The front cover of a small servo motor carries the main bearing and bolts the motor to its machine. Stations run outward from the barrel's front face.

- Barrel: 80 mm outside, 62 mm bore; M4 threads 36 mm from the axis at 60°, 180° and 300°, 10.5 mm deep. Screws are 12 mm long, with heads 7 mm across and 4 mm high that must lie below the mounting face.
- Bearing 22 x 7 mm, inner face at 1.5 mm, held both ways. It carries 139 N radially and 40 N inward.
- In front of the bearing turns a retaining ring 14 mm across.
- Machine plate at 9.5 mm: 32 H7 hole; four M5 screws on a 50 mm circle at 45°, 135°, 225° and 315°, reaching at most 10 mm in.
- Winding ends come within 3 mm of the barrel's face, between radii of 20 and 30.5 mm.
- Volume: 6,000 a year.

A380 die casting gives the hub, ribs and bosses in one shot at 6,000 a year; the lathe then cuts the rim, the faces and the fits. The fits are a 31.98 mm pilot, a 61.94 mm spigot 2.5 mm long and a bearing seat of 22.005 mm.

The bearing sits between a lip and a circlip groove. The lip's 17.5 mm opening clears the turning ring by 1.75 mm all round. The inward push lands on the circlip.

The end wall is 3 mm. Ribs 2.6 mm wide tie the hub to four bosses, which give the M5 screws 9 mm of thread. Pockets between them keep the casting thin and are drafted 4°.

The M4 heads stand in open recesses with 5.2 mm of metal beneath. They end 0.3 mm below the mounting face, and 6.8 mm of screw enters the barrel. The spigot stops 0.5 mm short of the winding ends. The rim has one shallow flute.

The part in FreeCAD (millimetres):

```python
"""Front bell."""

import math
import FreeCAD as App
import Part
from FreeCAD import Vector

BODY_D = 80
LEAD_IN = 0.5
EDGE = 0.3
STOCK = 0.5  # machining stock on the castings
OUTER_DRAFT, INNER_DRAFT, STEEP_DRAFT = 2, 2.5, 4
CAST_R, SMALL_R = 1, 0.8  # inside corners of the castings
PLATE = 3  # end wall
M4 = (4, 3.3, 4.5)
M5 = (5, 4.2, 5.5)
BOLT_R = 36
BOLT_ANGLES = (60, 180, 300)
RECESS_R, RECESS_FLARE = 4.8, 16
FRONT_BORE = 62
SPIGOT_H, SPIGOT_PLAY = 2.5, 0.06  # the play leaves room for anodising in the barrel's bore
BEARING_OD = 22
BEARING_W = 7
HUB_R = 14.5
LIP_D = 17.5
BORE_GROOVE_D = 23
BORE_GROOVE_W = 1.1
FRONT_L = 9.5
FRONT_FLOOR = 5.2  # under the screw heads
FLUTE_W, FLUTE_DEEP = 10, 2.5
PILOT_D, PILOT_H, PILOT_PLAY = 32, 2, 0.02  # pilot 32 h7
MOUNT_R, MOUNT_ANGLES, MOUNT_BOSS_R = 25, (45, 135, 225, 315), 5.3  # 4 x M5 on PCD 50, for screws that reach 10 in at most
FRONT_SEAT = 1.5  # inner face of the bearing
FRONT_HUB_END = -1.5
FRONT_PLAY = 0.005  # seat 22 H6; lip and circlip hold the outer ring
RING_R = 28.6  # inside of the spigot
RIB_W = 2.6
BODY_R = BODY_D / 2
ORIGIN, UP = Vector(0, 0, 0), Vector(0, 0, 1)


def tan(degrees):
    return math.tan(math.radians(degrees))


def polar(r, angle, z=0):
    return Vector(r * math.cos(math.radians(angle)), r * math.sin(math.radians(angle)), z)


def unit(v):
    return v * (1 / v.Length)


def turned(x, y, angle):
    return App.Rotation(UP, angle).multVec(Vector(x, y, 0))


def flipped(v):
    return Vector(v.x, -v.y, v.z)


def crossing(r, x, other_r):
    """Where a circle round the origin meets one round (x, 0), on the +y side."""
    cx = (r ** 2 + x ** 2 - other_r ** 2) / (2 * x)
    return cx, math.sqrt(r ** 2 - cx ** 2)


def revolved(corners):
    """A half section (radius, z), revolved."""
    points = [Vector(r, 0, z) for r, z in corners]
    return Part.Face(Part.makePolygon(points + points[:1])).revolve(ORIGIN, UP, 360)


def contour(corners, r, z):
    """A wire with corners of radius r, counterclockwise.

    Each corner is the centre of its rounding and the centre of the arc that follows it, None for a straight side.
    """
    sides = []
    for (start, centre), (end, _) in zip(corners, corners[1:] + corners[:1]):
        out = (end - start).cross(UP)
        if centre is None:
            n0 = n1 = unit(out)
        else:
            sign = math.copysign(1, (start - centre).dot(out))
            n0, n1 = unit(start - centre) * sign, unit(end - centre) * sign
        sides.append((start + n0 * r, end + n1 * r, centre, end, n0, n1))
    edges = []
    for side, following in zip(sides, sides[1:] + sides[:1]):
        a, b, centre, corner, _, n1 = side
        if centre is None:
            edges.append(Part.LineSegment(a, b))
        else:
            middle = centre + unit((a - centre) + (b - centre)) * (a - centre).Length
            edges.append(Part.Arc(a, middle, b))
        edges.append(Part.Arc(b, corner + unit(n1 + following[4]) * r, following[0]))
    wire = Part.Wire([e.toShape() for e in edges])
    wire.translate(Vector(0, 0, z))
    return wire


def drafted(corners, r, z0, z1, angle, end_r=0):
    """The contour raised or sunk from z0 to z1, narrowing as it goes, with its far edges rounded."""
    end = r - abs(z1 - z0) * tan(angle)
    body = Part.makeLoft([contour(corners, r, z0), contour(corners, end, z1)], True, True)
    if end_r:
        far = [e for e in body.Edges if all(abs(v.Z - z1) < 1e-5 for v in e.Vertexes)]
        body = body.makeFillet(end_r, far)
    return body


def recess():
    """The flared notch round a bell's screw head, on +x."""
    run = 10
    corners = [(Vector(BOLT_R, 0, 0), None),
               (Vector(BOLT_R + run, -run * tan(RECESS_FLARE), 0), None),
               (Vector(BOLT_R + run, run * tan(RECESS_FLARE), 0), None)]
    return drafted(corners, RECESS_R, FRONT_L + STOCK, FRONT_FLOOR, OUTER_DRAFT, SMALL_R)


def flute():
    """The flute down the outside, on +x."""
    r, run = 2, 6
    x = BODY_R - FLUTE_DEEP + r
    y = FLUTE_W / 2 - FLUTE_DEEP / 2 + r / 2 - r * math.hypot(1, 0.5)
    corners = [(Vector(x, y, 0), None), (Vector(x, -y, 0), None),
               (Vector(x + run, -y - run / 2, 0), None), (Vector(x + run, y + run / 2, 0), None)]
    return drafted(corners, r, FRONT_L + STOCK, -2 * STOCK, OUTER_DRAFT)


def inner_pocket():
    """The pocket between two ribs and their bosses, centred on +x."""
    r, slope, half = 2 * CAST_R, tan(INNER_DRAFT), 180 / len(MOUNT_ANGLES)
    ring, hub = RING_R - 2 * CAST_R * slope, HUB_R + 2 * CAST_R * slope
    y = RIB_W / 2 + r
    at_hub = turned(math.sqrt((hub + r) ** 2 - y ** 2), y, -half)
    at_boss = turned(MOUNT_R - math.sqrt((MOUNT_BOSS_R + r) ** 2 - y ** 2), y, -half)
    at_ring = turned(*crossing(ring - r, MOUNT_R, MOUNT_BOSS_R + r), -half)
    boss = polar(MOUNT_R, -half)
    corners = [(at_hub, None), (at_boss, boss), (at_ring, ORIGIN),
               (flipped(at_ring), flipped(boss)), (flipped(at_boss), None), (flipped(at_hub), ORIGIN)]
    return drafted(corners, r, STOCK, FRONT_L - PLATE, STEEP_DRAFT, CAST_R)


def outer_pocket(fluted):
    """The pocket between two screw recesses, outside the spigot, centred on +x."""
    r, half = 2 * CAST_R, 180 / len(BOLT_ANGLES)
    wall, inside = BODY_R - PLATE + STOCK, FRONT_BORE / 2 + 2 * STOCK
    y = RECESS_R + PLATE + r
    at_spigot = turned(math.sqrt((inside + r) ** 2 - y ** 2), y, -half)
    at_wall = turned(math.sqrt((wall - r) ** 2 - y ** 2), y, -half)
    corners = [(at_spigot, None), (at_wall, ORIGIN)]
    if fluted:  # the wall gives way behind the flute
        centre = Vector(BODY_R - FLUTE_DEEP - PLATE + 1 + 2 * BODY_R, 0, 0)
        bend = Vector(*crossing(wall - r, centre.x, 2 * BODY_R + r), 0)
        corners += [(flipped(bend), centre), (bend, ORIGIN)]
    corners += [(flipped(at_wall), None), (flipped(at_spigot), ORIGIN)]
    return drafted(corners, r, -STOCK, FRONT_L - PLATE, STEEP_DRAFT, CAST_R)


def hollow():
    """The ring-shaped space between the hub and the spigot."""
    slope, spigot_end, web = tan(INNER_DRAFT), -SPIGOT_H - STOCK, STOCK
    return revolved([
        (HUB_R - (web - spigot_end) * slope, spigot_end), (RING_R + (web - spigot_end) * slope, spigot_end),
        (RING_R, web), (HUB_R, web)])


pilot, spigot, seat, lip = (PILOT_D - PILOT_PLAY) / 2, (FRONT_BORE - SPIGOT_PLAY) / 2, (BEARING_OD + FRONT_PLAY) / 2, LIP_D / 2
top, groove = FRONT_L + PILOT_H, FRONT_SEAT - BORE_GROOVE_W
bell = revolved([  # what the lathe leaves
    (seat + LEAD_IN, FRONT_HUB_END), (HUB_R + 2, FRONT_HUB_END), (HUB_R + 2, -SPIGOT_H), (spigot - LEAD_IN, -SPIGOT_H), (spigot, LEAD_IN - SPIGOT_H), (spigot, 0),
    (BODY_R - EDGE, 0), (BODY_R, EDGE), (BODY_R, FRONT_L - EDGE), (BODY_R - EDGE, FRONT_L), (pilot, FRONT_L), (pilot, top - LEAD_IN), (pilot - LEAD_IN, top),
    (lip, top), (lip, FRONT_SEAT + BEARING_W), (seat, FRONT_SEAT + BEARING_W), (seat, FRONT_SEAT), (BORE_GROOVE_D / 2, FRONT_SEAT), (BORE_GROOVE_D / 2, groove),
    (seat, groove), (seat, FRONT_HUB_END + LEAD_IN)])

cuts = [hollow(), flute()]
for a in BOLT_ANGLES:
    turn = a - BOLT_ANGLES[0]
    cuts.append(recess().rotated(ORIGIN, UP, a))
    cuts.append(outer_pocket(turn == 0).rotated(ORIGIN, UP, turn))
for a in MOUNT_ANGLES:
    cuts.append(inner_pocket().rotated(ORIGIN, UP, a - MOUNT_ANGLES[0]))
for a in BOLT_ANGLES:
    cuts.append(Part.makeCylinder(M4[2] / 2, 20, polar(BOLT_R, a, -5)))
for a in MOUNT_ANGLES:
    cuts.append(Part.makeCylinder(M5[0] / 2, 20, polar(MOUNT_R, a, -5)))
    cuts.append(Part.makeCone(M5[0] / 2, M5[0] / 2 + 0.2, 0.2, polar(MOUNT_R, a, FRONT_L - 0.2)))
for tool in cuts:
    bell = bell.cut(tool)

result = bell
Part.show(result)
```
